This is the barrel of a pneumatic screwdriver: air cylinder, handle core and mounting in one. Heights are from its lower end.

- Piston: 24 mm, 80 mm stroke, O-ring seal, air at up to 6.3 bar. At the top of its stroke the full-width part ends at 233 mm, with 22 mm diameter above.
- Air fitting: M5, with an 8.4 mm sealing face, feeding above the piston.
- Nose: a 25 mm spigot, 3.5 mm long, drawn up by an M33 × 1 nut. Behind it a 25 mm DIN 472 circlip holds a spring seat.
- Head: stops at 246 mm; left-hand M32 × 1, 32.6 mm bore over a 30 × 1.5 O-ring.
- Hand sleeve: 33 mm bore, 18 to 140 mm, slid on from below.
- Arm clamp: 34 mm, 215 to 233 mm.
- Start switch: two M2 screws at 174 and 189 mm, 24 degrees from the fitting.
- Reaction torque 5.3 N m; 200 a year.

One tube can be cylinder, handle and mounting if its wall suits all three. Precision S355 tube is reamed to 24 mm and turned outside, then nickel-plated. The wall is 5 mm at the clamp. Pressure asks for little: even at the 3.1 mm neck under the head's seal, hoop stress is 0.63 × 12 / 3.1 = 2.4 MPa.

The switch screws set a harder limit. Their M2 holes are 4 mm deep at full width, and the 118-degree point of the 1.6 mm drill goes 0.5 mm deeper, which leaves 0.5 mm of metal over the pressurised bore. That is enough for the air, which pushes on so small a spot with only 0.63 × 2.0 = 1.3 N, but the holes must go no deeper.

The air port sits at 239 mm, above the piston's full-width part and below the head. Air thus enters round the narrow top even with the piston fully up.

The lower end opens to 25 mm for nose, circlip groove and spring seat, then tapers to 24 mm over 2 mm, so the piston's seal goes in uncut. Outside, 33 mm carries the nut's thread and the sleeve, which stops against the 34 mm shoulder at 140 mm.

CAD program (build123d, mm):

```python
"""Tool body."""

from math import cos, radians, sin
from build123d import *

def length(rows):
    return round(sum(row[1] for row in rows), 3)


EDGE = 0.3  # lead-in on the ends of turned pieces
PITCH = {2: 0.4, 2.5: 0.45, 3: 0.5, 4: 0.7, 5: 0.8, 6: 1.0}  # ISO 261 coarse
TRIGGER_TURN = -75
STROKE_PORT_TURN = -51
BODY_Z, BODY_D, GRIP_SEAT_D, CYLINDER_D, STROKE_PORT_Z = 87, 34, 33, 24, 326
BODY = [(GRIP_SEAT_D, 9, 1), (31.4, 2), (GRIP_SEAT_D, 129), (BODY_D, 106), (30.2, 2.5), (32, 5.5, -1)]
BODY_BORE = [(25, 4), (26.2, 1.3), (25, 2.7), ((25, CYLINDER_D), 2), (CYLINDER_D, 244)]  # groove for DIN 472 25, lead-in for the piston's seal
TRIGGER_Z = 249
TRIGGER_SCREW_Z = (12, 27)
TRIGGER_THREAD = 3.2
PORT_D = 2.5
PORT_FACE_D = 8.4
PORT_SINK = 1
PORT_THREAD = 5
UP = (Align.CENTER, Align.CENTER, Align.MIN)


def polar(radius, turn, z=0):
    return Vector(radius * cos(radians(turn)), radius * sin(radians(turn)), z)


def facing(place, way):
    """A place whose z points the given way."""
    return Location(Plane(Vector(place), z_dir=way))


def corners(rows, edge=0):
    """The (diameter, z) corners of a list of rows. Both ends are broken by edge, which is negative in a bore."""
    points, z = [], 0
    for size, long, *_ in rows:
        first, last = size if isinstance(size, tuple) else (size, size)
        points += [(first, round(z, 4)), (last, round(z + long, 4))]
        z += long
    (d0, z0), (d1, z1) = points[0], points[-1]
    if edge and d0 > 3 and d0 == points[1][0]:
        points[:1] = [(d0 - 2 * edge, z0), (d0, z0 + abs(edge))]
    if edge and d1 > 3 and d1 == points[-2][0]:
        points[-1:] = [(d1, z1 - abs(edge)), (d1 - 2 * edge, z1)]
    return list(dict.fromkeys(points))


def half_section(outside, bore=None, edge=EDGE):
    outline = corners(outside, edge) + corners(bore or [(0, length(outside))], -edge)[::-1]
    with BuildSketch(Plane.XZ) as sketch:
        Polygon(*[(d / 2, z) for d, z in outline], align=None)
    return sketch.sketch


def drill(places, way, diameter, depth):
    with Locations(*[facing(place, way) for place in places]):
        Cylinder(diameter / 2, depth, align=UP, mode=Mode.SUBTRACT)


def tap(places, way, size, depth, past=3):
    """Blind tapped holes, drilled some pitches past their thread."""
    drill(places, way, size, depth)
    drill(places, way, size - PITCH[size], depth + past * PITCH[size])


def air_port(radius, turn, z):
    """An M5 port with a spot face for the fitting's seal."""
    drill([(0, 0, z)], polar(1, turn), PORT_D, radius)
    tap([polar(radius - PORT_SINK, turn, z)], polar(-1, turn), 5, PORT_THREAD)
    drill([polar(radius - PORT_SINK, turn, z)], polar(1, turn), PORT_FACE_D, 2 * PORT_SINK)


with BuildPart() as body:
    revolve(half_section(BODY, BODY_BORE))
    air_port(BODY_D / 2, 90, STROKE_PORT_Z - BODY_Z)
    turn = 90 + TRIGGER_TURN - STROKE_PORT_TURN
    tap([polar(BODY_D / 2, turn, TRIGGER_Z + z - BODY_Z) for z in TRIGGER_SCREW_Z], polar(-1, turn), 2, TRIGGER_THREAD, past=2)

result = body.part
```
